This hull section of an underwater vehicle carries one vertical and one horizontal thruster tunnel through a dry space.
- 200 mm outside, 264 mm between its two seams. Positions count from the inboard seam.
- At both ends it enters a socket of 190.5 mm H8, at least 30.5 mm deep, that opens to 193 mm. Six M4 × 12 countersunk screws come in radially, 7 mm from each seam, every 60 degrees from the top.
- Tunnel tubes of 114.3 mm cross the axis at 65 mm (vertical) and 191 mm (horizontal), and are welded in.
- Two cups, 30 mm square with 6 mm corners, are welded in: one in the underside at 149 mm, one in a side at 107 mm.
- Sea water outside at 6 bar. The joints must seal, and come apart for service.
- The same section serves bow and stern, turned end for end: ten a year.

Both neighbours are sockets, so the shell has a 30 mm spigot at each end and can be turned round. It is turned from 6061 tube, which welds well to the tunnels.

Each spigot is 190.2 mm across and has two O-ring grooves, 4.8 mm wide, between the screws and the spigot's end. Under the screws the bore narrows to 164 mm. That leaves 13.1 mm of metal, enough for blind M4 threads, so the sea can't pass them. Under the grooves the bore opens to 176 mm, which saves weight; between the joints the wall is 4 mm.

The tunnel openings are 114.6 mm and the cup openings 30.3 mm, for 0.15 mm of welding gap all round. Welding so close to the ends, 7.7 mm from one shoulder, pulls them out of round, so the spigots keep 1 mm of stock and are turned to size afterwards. Notches over and under each shoulder take two screwdrivers that part the joint.

The part in CadQuery (millimetres):

```python
"""Thruster shell."""

from math import radians, tan
import cadquery as cq

PITCH = {3: 0.5, 4: 0.7, 5: 0.8, 6: 1.0, 8: 1.25, 10: 1.5, 20: 1.5}
CORE = {3: 2.5, 4: 3.3, 5: 4.2, 6: 5.0, 8: 6.8, 10: 8.5, 20: 18.5}
SUNK = 0.2  # countersunk heads lie this far under the face
EDGE = 0.4  # broken edges
SLIDE = 0.15  # radial play of sealed spigots, of which hard anodising takes 0.025


def plain(d, depth):
    """Half section of a drilled hole from points (r, height), from 1 over its mouth."""
    r = d / 2
    return [(0, 1), (r, 1), (r, -depth), (0, -depth - r / tan(radians(59)))]


def tapped(m, screw):
    """A blind thread for a screw that enters so far; threads are plain, at the major diameter."""
    depth, tap_depth = round(screw + 3.3 * PITCH[m], 1), round(screw + 1.6 * PITCH[m], 1)
    core = plain(CORE[m], depth)
    return [(0, 1), (m / 2, 1), (m / 2, -tap_depth), (CORE[m] / 2, -tap_depth), *core[2:]]


def mirrored(path, x):
    return [(x - a, r) for a, r in reversed(path)]


HULL_R = 100
SHELL_L = 264
SEAL_R = 95.25  # H8 seal bore of every hull joint
SPIGOT_R = SEAL_R - SLIDE
SPIGOT_L = 30
SPIGOT_BORE_R, SPIGOT_LAND, SPIGOT_THIN_R = 82, 12, 88  # thick under the screws, thin under the O-rings
NOTCH_W, NOTCH_L, NOTCH_R, NOTCH_FLOOR = 20, 2.5, 5, 96  # for two screwdrivers that part a joint, over and under each shoulder
GLAND_R, GLAND_W, GLANDS = 92.5, 4.8, (13, 20.5)  # for AS568-263 O-rings 183.7 x 3.53, from the shoulder
JOINT_SCREW_X, JOINT_SCREW_L, JOINT_ANGLES = 7, 12, range(0, 360, 60)
RIM = [(0, HULL_R - EDGE), (EDGE, HULL_R)]
SPIGOT = [(-SPIGOT_L, SPIGOT_R - 0.8), (3 - SPIGOT_L, SPIGOT_R), (0, SPIGOT_R), *RIM]
SPIGOT_BORE = [(-SPIGOT_L, SPIGOT_THIN_R + 1), (1 - SPIGOT_L, SPIGOT_THIN_R), (-SPIGOT_LAND, SPIGOT_THIN_R), (-SPIGOT_LAND, SPIGOT_BORE_R)]
SPIGOT_HOLE = tapped(4, JOINT_SCREW_L + SUNK - HULL_R + SPIGOT_R)

HEAVE_X, SWAY_X = 65, 191
TUNNEL_D, WELD_GAP = 114.3, 0.15  # 4 inch pipe, schedule 5
SHELL_BORE_R, SHELL_STEP = 96, 6
POCKET_OFFSET = 84
POCKET_W = 30
POCKET_R = 6
POCKET_BACK = 68
PEG_OFFSET = 102
SHELL_OUT = [*SPIGOT, *mirrored(SPIGOT, SHELL_L)]
SHELL_HALF_IN = [*SPIGOT_BORE, (SHELL_STEP, SPIGOT_BORE_R), (SHELL_STEP, SHELL_BORE_R)]
SHELL_IN = [*SHELL_HALF_IN, *mirrored(SHELL_HALF_IN, SHELL_L)]


def drill(body, hole, x, r, angles):
    """Holes into a round piece that lies along x; the angle counts from the top toward -y."""
    tool = cq.Workplane("XZ", origin=(x, 0, r)).polyline(hole).close().revolve(360, (0, 0, 0), (0, 1, 0))
    for angle in angles:
        body = body.cut(tool.rotate((0, 0, 0), (1, 0, 0), angle))
    return body


shell = (
    cq.Workplane("XY")
    .polyline([*SHELL_OUT, *reversed(SHELL_IN)])
    .close()
    .revolve(360, (0, 0, 0), (1, 0, 0))
)

for shoulder, way in ((0, -1), (SHELL_L, 1)):
    # the spigot's two O-ring grooves
    for g in GLANDS:
        start = shoulder + way * (g + GLAND_W / 2) - GLAND_W / 2
        shell = shell.cut(
            cq.Workplane("YZ", origin=(start, 0, 0)).circle(GLAND_R + 6).circle(GLAND_R).extrude(GLAND_W)
        )
    # pry notches
    shell = shell.cut(
        cq.Workplane("YZ", origin=(shoulder, 0, 0))
        .pushPoints([(0, side * (NOTCH_FLOOR + NOTCH_R)) for side in (-1, 1)])
        .slot2D(NOTCH_W, 2 * NOTCH_R)
        .extrude(-way * NOTCH_L)
    )

# tunnels, heave upright and sway across
tunnel_hole_r = TUNNEL_D / 2 + WELD_GAP
shell = shell.cut(
    cq.Workplane("XY", origin=(HEAVE_X, 0, 0)).circle(tunnel_hole_r).extrude(1.5 * HULL_R, both=True)
)
shell = shell.cut(
    cq.Workplane("XZ", origin=(SWAY_X, 0, 0)).circle(tunnel_hole_r).extrude(1.5 * HULL_R, both=True)
)

# pockets, under the heave tunnel's side and on the sway tunnel's -y side
pocket_hole_w = POCKET_W + 2 * WELD_GAP
shell = shell.cut(
    cq.Workplane("XY", origin=(HEAVE_X + POCKET_OFFSET, 0, -POCKET_BACK))
    .rect(pocket_hole_w, pocket_hole_w)
    .extrude(-HULL_R)
    .edges("|Z")
    .fillet(POCKET_R + WELD_GAP)
)
shell = shell.cut(
    cq.Workplane("XZ", origin=(SWAY_X - POCKET_OFFSET, -POCKET_BACK, 0))
    .rect(pocket_hole_w, pocket_hole_w)
    .extrude(HULL_R)
    .edges("|Y")
    .fillet(POCKET_R + WELD_GAP)
)

shell = drill(shell, SPIGOT_HOLE, -JOINT_SCREW_X, SPIGOT_R, JOINT_ANGLES)
shell = drill(shell, SPIGOT_HOLE, SHELL_L + JOINT_SCREW_X, SPIGOT_R, JOINT_ANGLES)
shell = drill(shell, plain(3, 1), SWAY_X - PEG_OFFSET, HULL_R, [90])

result = shell
```
